We need the tube that carries one rotor of a six-rotor aircraft, for the three arms whose rotors turn anticlockwise: 60 a year. Measure from its inner end. A clamp with a 25.4 mm bore grips it from 0 to 35 mm, and an M3 screw enters its top at 31. The motor pod's clamp, also bored 25.4, grips it from 272 to 300, where the pod's socket ends. A 3 mm pin enters there at 285, turned 3 degrees clockwise from the top as seen from the inner end, and so sets the motor's lean.

The motor's axis is at 328. It lifts with 25 N, and motor, pod and propeller weigh 0.29 kg. Two 3 mm leads and one of 1.6 mm run inside. The payload bounces at 22 Hz and the rotors shake at 88, so keep the first bending well away from both. Every gram counts. Mines are damp.

The clamps fix the outside at 25.4 mm and the length at 300, so wall and material are mine. I take drawn 6061-T6 with a 0.7 mm wall, 44 g. Wound glass-epoxy with a 1 mm wall weighs the same and is 2.5 times softer.

With I = 4,146 mm4, the free 293 mm bends 0.7 mm under 25 N, and with 0.29 kg at the end it rings near 54 Hz, between the two frequencies to avoid. A 1 mm wall would add 18 g an arm. Stress at the clamp's mouth is 25 x 293 x 12.7 / 4,146 = 22 MPa, so even three times that at a hole is modest.

The tube is sawn and drilled, then anodised against the damp. Each hole goes through the upper wall only: 3.2 mm at 31 for the screw, and 3.1 at 285 for the pin, turned by the 3 degrees. The 24 mm bore leaves the leads plenty of room.

The part in build123d (millimetres):

```python
"""Arm tube. For an anticlockwise rotor: the pod's hole is turned against the root's by the motor's tilt.
z runs outward from the tube's inner end, and its top faces -x. ROOT_PIN and MOTOR_X count from 1 mm before that end, POD_PIN from the motor's axis."""

from build123d import *

M3_CLOSE = 3.2
TUBE_D = 25.4
TUBE_WALL = 0.7
ROOT_PIN = 32
TUBE_START, ARM_TUBE_L, MOTOR_X = 1, 300, 329
MOTOR_TILT = 3  # each motor leans sideways, so that its thrust adds to its rotor's yaw
POD_PIN = -43
UP = (Align.CENTER, Align.CENTER, Align.MIN)
ARM_TUBE_PINS = (ROOT_PIN - TUBE_START, MOTOR_X + POD_PIN - TUBE_START)
TUBE_HOLES = (M3_CLOSE, 3.1)

with BuildPart() as tube:
    Cylinder(TUBE_D / 2, ARM_TUBE_L, align=UP)
    Hole(TUBE_D / 2 - TUBE_WALL)
    for z, d, turn in zip(ARM_TUBE_PINS, TUBE_HOLES, (0, MOTOR_TILT)):
        with Locations(Pos(0, 0, z) * Rot(0, 0, turn) * Rot(0, -90, 0)):
            Cylinder(d / 2, TUBE_D, align=UP, mode=Mode.SUBTRACT)

result = tube.part
```
